A robot's leg drive needs a cover over the circuit board at its rear, which also takes the heat of the board's transistors. The drive is 112 mm across. Its flat rear seat is the datum, with a 99.96 mm spigot standing 0.8 mm proud and three M2.5 screw places on a 106 mm circle. The transistors' tops lie 8.1 mm behind the seat in a row 21 mm off the axis, under a 38 x 7 mm thermal pad that works at 1.2 mm thick. Seen from behind with that row on top, the leads leave to the left, opposite one of the three evenly spaced screw places. They pass a rubber grommet that stands on the seat and is 18.6 mm wide, 16.5 high and 6 thick before it is squeezed. On half of the drives an outer shell begins 21 mm behind the seat. The others stand in the open and get knocked. Each robot has four, so we need 800 a year.

Heat decides the material: a plastic lid would trap it, so this is an aluminium cup, turned from 7075 and anodised. It is 20 mm deep, 1 mm short of the shell. The 100 mm bore centres it on the spigot and leaves a 6 mm wall, as thick as the grommet and wide enough for the long screws to pass through.

Inside, the floor is milled down round a boss as large as the thermal pad. The boss rises 8.7 mm from the 2 mm lid and ends 9.3 mm behind the seat, which squeezes the pad to 1.2 mm. At 3 W/m K that pad costs about 1.6 K per watt.

The only opening is an 18 x 16 mm slot from the rim, which the grommet fills, squeezed by 0.6 mm in width and 0.5 mm in height, so the cover can go on after the leads are plugged in. Three shallow seats, 1.2 mm deep and open to the side, take the screw heads.

The part in OpenSCAD (millimetres):

```openscad
/*
Large rear cover. A boss in the lid takes the transistors' heat. On the legs a grommet fills the only opening; an arm unit lies under shells, and is plugged through a notch.

z = 0 is the drive's mounting face, at its other end: the rear seat lies at z = -62.5 and the lid's outside at z = -82.5. The leads leave toward +X, and the transistors' row lies at y = 21.
*/

$fn = 96;

SCREW_CLEAR = 2.9;
LEAD_IN = 0.4;

od = 112;
cap = 4;  // flange of the bearing cap
gear_length = 22;
stator = [100, 15, 27];  // outside, stack, length over the windings

CARRIER_T = 3;
COVER_HIGH = 20;
COVER_LID = 2;
COVER_SINK = 1.2;
BOARD_T = 1.6;
BOARD_LIFT = 8.5;
BOARD_FLAT = 24;
BRIDGE_Y = 21;
FET_HIGH = 1;
GAP_PAD = [38, 7, 1.5, 1.2];  // between the transistors and the cover's boss: long, wide, thick, and thick when squeezed
GROMMET = [18, 16, 6];

roller_z = -cap - 1.5;
web_z = roller_z - gear_length;
stack_z = web_z - 10;
end_turns = (stator[2] - stator[1]) / 2;
rear_z = stack_z - stator[1] - end_turns - 1;
board_z = rear_z - BOARD_LIFT;
length = CARRIER_T + COVER_HIGH - rear_z;
cover_circle = floor((od + stator[0]) / 2);
heat_boss_z = board_z - BOARD_T - FET_HIGH - GAP_PAD[3];

rim = rear_z - CARRIER_T;
floor_z = COVER_LID - length;
sink_d = 6.4;
edge_chamfer = 1;
eps = 0.01;

module slot(x0, x1, d) {
    hull()
        for (x = [x0, x1])
            translate([x, 0]) circle(d = d);
}

module shell() {
    r = od / 2;
    bore = stator[0] / 2;
    rotate_extrude($fn = 240)
        polygon([
            [bore, rim - LEAD_IN],
            [bore + LEAD_IN, rim],
            [r - LEAD_IN, rim],
            [r, rim - LEAD_IN],
            [r, -length + edge_chamfer],
            [r - edge_chamfer, -length],
            [0, -length],
            [0, floor_z],
            [bore, floor_z]
        ]);
}

module heat_boss() {
    reach = (GAP_PAD[0] - GAP_PAD[1]) / 2;
    translate([0, BRIDGE_Y, floor_z - eps])
        linear_extrude(heat_boss_z - floor_z + eps)
            slot(-reach, reach, GAP_PAD[1]);
}

module grommet_notch() {
    wide = GROMMET[0];
    deep = GROMMET[1];
    translate([BOARD_FLAT, -wide / 2, rim - deep])
        cube([od - BOARD_FLAT, wide, deep + CARRIER_T]);
}

module cover_screw() {
    translate([cover_circle / 2, 0, -length - eps])
        cylinder(d = SCREW_CLEAR, h = rear_z + length + eps);
    translate([0, 0, -length - eps])
        linear_extrude(COVER_SINK + eps)
            slot(cover_circle / 2, od, sink_d);
}

difference() {
    union() {
        shell();
        heat_boss();
    }
    grommet_notch();
    for (angle = [60, 180, 300])
        rotate([0, 0, angle]) cover_screw();
}
```
